- A recess in a battery cabinet's left wall for breaker, power button and radio aerial. Its floor is part of the IP65 shell.
- Datum: the breaker's middle, X to the front, Y up.
- Wall: 1.5 mm sheet with an opening 155 x 133, centred at X -20, Y -11, corners R16 above and R3 below.
- Breaker: its nose, 45 x 54, comes through the floor. Its terminal screws at X ±34, Y ±13.5 must be reachable from outside.
- Breaker carrier, behind the floor: M4 at X 0, Y ±49.5.
- Flap frame 96 x 92, sealed on the floor: M4 at (-40, ±29.5) and (40, ±39). The closed flap stands 26 mm above the floor and must stay inside the wall's outer face.
- Button: 19 mm barrel at (-73.5, -28.5).
- Nylon plug M25, which lets the radio through, at (-73.5, 23). Its board: M3 posts, 5.4 mm outside, at (-63.5, 49) and (-63.5, -8.5).
- Switching takes 30 N.
- 10,000 a year.

The pocket is drawn from 1.2 mm DC01, because a folded box would have four corner seams to seal. Its floor is pierced after drawing, so the flow of the sheet can't shift the holes.

The floor lies 28 mm below the wall's outer face, so the closed flap ends 2 mm inside it. The inside measures 158 x 136 mm, 1.5 mm more than the wall's opening all round, and the rim is welded behind the sheet. The floor stays flat, as the flap frame's gasket seals on it.

The breaker's window is 46 x 55 mm, 0.5 mm clear of the nose on each side. Four 10 mm holes beside it let an insulated key reach the terminal screws. Without them the fitter would have to get at the screws from inside the cabinet.

The breaker sits 20 mm in front of the pocket's middle. That leaves the rear end for the button's 19.2 mm hole and the plug's 25.3 mm one.

The part in build123d (millimetres):

```python
"""Control pocket."""

from build123d import *

SIDES = (-1, 1)
CLINCH_HOLE = {3: 4.2, 4: 5.4, 5: 6.4, 6: 8.7}
GLAND_PLAY = 0.3  # on the diameter of the M25 plug's hole
SHEET = 1.5
CUP_SHEET = 1.2
CUP_R = 3
POCKET_W, POCKET_H, POCKET_R, POCKET_Z = 155, 133, 16, 791
POCKET_DEPTH = 28
POCKET_CUP = (POCKET_W + 3, POCKET_H + 3, POCKET_R + 1.5, 7, POCKET_DEPTH - SHEET)
BREAKER_Y, BREAKER_Z = -20, 802
POCKET_MIDDLE = (BREAKER_Y, POCKET_Z - BREAKER_Z)
BUTTON = (-73.5, -28.5)
BUTTON_HOLE = 19.2
RADIO_PLUG = (-73.5, 23)
RADIO_POSTS = [(-63.5, 49), (-63.5, -8.5)]
BREAKER_W = 54
NOSE_W = 45
CLAMP_X = 34
CLAMP_ACCESS = 10
BRACKET_STUDS = [(0, -49.5), (0, 49.5)]
FLAP_SCREWS = [(-40, -29.5), (-40, 29.5), (40, -39), (40, 39)]


def grid(across, along):
    return [(i * across / 2, j * along / 2) for i in SIDES for j in SIDES]


def two_radii(width, height, upper, lower):
    """A rectangle whose upper and lower corners differ."""
    with BuildSketch() as sketch:
        Rectangle(width, height)
        fillet(sketch.vertices().group_by(Axis.Y)[-1], upper)
        fillet(sketch.vertices().group_by(Axis.Y)[0], lower)
    return sketch.sketch


def cup_body(width, height, upper, lower, depth, grow):
    with BuildPart() as body:
        extrude(two_radii(width + 2 * grow, height + 2 * grow, upper + grow, lower + grow), depth + grow, dir=(0, 0, -1))
        fillet(body.edges().group_by(Axis.Z)[0], CUP_R + grow)
    return body.part


def cup(*sizes):
    """A drawn cup by its inside sizes, with its rim on z = 0."""
    return cup_body(*sizes, CUP_SHEET) - cup_body(*sizes, 0)


def pocket_openings():
    with BuildSketch() as openings:
        RectangleRounded(NOSE_W + 1, BREAKER_W + 1, 0.8)  # cover window 46 for a modular device
        with Locations(*grid(2 * CLAMP_X, BREAKER_W / 2)):  # with the flap's frame off, an insulated key reaches the terminal screws
            Circle(CLAMP_ACCESS / 2)
        with Locations(BUTTON):
            Circle(BUTTON_HOLE / 2)
        with Locations(RADIO_PLUG):
            Circle((25 + GLAND_PLAY) / 2)
        with Locations(*FLAP_SCREWS, *RADIO_POSTS):
            Circle(CLINCH_HOLE[4] / 2)
        with Locations(*BRACKET_STUDS):
            Circle(2)
    return openings.sketch


with BuildPart() as pocket:
    with Locations((*POCKET_MIDDLE, POCKET_DEPTH - SHEET)):
        add(cup(*POCKET_CUP))
    extrude(pocket_openings(), -CUP_SHEET, mode=Mode.SUBTRACT)

result = pocket.part
```
